Greased robot cables run through two steel tubes, each on the axis of a joint that turns by up to 200° either way, and they rub on the tube's mouth as they twist. Design the guard for that mouth: the tube is 45 mm inside and 50 mm outside, at least 40 mm must stay open for the cables, and the guard has to stay put without any screw that could cut a sheath. Each robot has four such mouths, so we need 1200 a year.

Acetal slides well on cable sheaths, isn't harmed by grease and turns cleanly from bar. A 12 mm sleeve of 45.07 mm is pressed into the 45 mm bore. With a 43 mm way through, its wall is about 1 mm.

The press alone doesn't keep a plain sleeve in. On this diameter acetal shrinks by about 0.0044 mm per °C more than steel, so the 0.07 mm of press is gone once the joint is 16 °C colder than when it was fitted. The sleeve therefore has a groove 3 mm wide and 0.4 mm deep round its middle, which leaves 0.6 mm of wall. It is filled with epoxy as the liner goes into the degreased bore: the epoxy hardly sticks to acetal, but it sticks to the steel, and its ring locks the groove. Even 60 °C colder, the sleeve has only 0.1 mm of play all round, and the ring still reaches 0.3 mm into the groove.

Outside the tube, a collar 54 mm across and 8 mm long covers the whole steel edge with 2 mm to spare all round. The bore opens there in two steps, from 43 to 46 mm over 5 mm and then to 52 mm over the last 3. A cable that leaves at an angle therefore bends over two shallow corners instead of one sharp one. All four mouths take the same piece.

CAD program (CadQuery, mm):

```python
"""Tube liner."""

import cadquery as cq

PRESS = 0.07  # goes onto the sleeve, which is pressed into the tube

TUBE_BORE = 45
LINER_BORE, LINER_GRIP, LINER_FLARE = 43, 12, (54, 8)  # at each mouth of a tube it keeps the greased cables off the steel
LINER_PROFILE = [
    ((TUBE_BORE + PRESS) / 2, -LINER_GRIP),
    ((TUBE_BORE + PRESS) / 2, 0),
    (LINER_FLARE[0] / 2, 0),
    (LINER_FLARE[0] / 2, LINER_FLARE[1]),
    (LINER_FLARE[0] / 2 - 1, LINER_FLARE[1]),
    ((LINER_BORE + 3) / 2, LINER_FLARE[1] - 3),
    (LINER_BORE / 2, 0),
    (LINER_BORE / 2, -LINER_GRIP),
]
LINER_GROOVE = (3, 0.4)  # width and depth: a ring of epoxy in it holds the liner when cold has taken up the press

groove = (
    cq.Workplane("XY", origin=(0, 0, -(LINER_GRIP + LINER_GROOVE[0]) / 2))
    .circle((TUBE_BORE + 1) / 2)
    .circle((TUBE_BORE + PRESS) / 2 - LINER_GROOVE[1])
    .extrude(LINER_GROOVE[0])
)

# square edges are broken
piece = (
    cq.Workplane("XZ")
    .polyline(LINER_PROFILE)
    .close()
    .revolve(360, (0, 0), (0, 1))
    .faces("<Z")
    .edges()
    .chamfer(0.3)
    .edges(cq.selectors.RadiusNthSelector(-1))
    .chamfer(0.3)
    .cut(groove)
)

result = piece
```
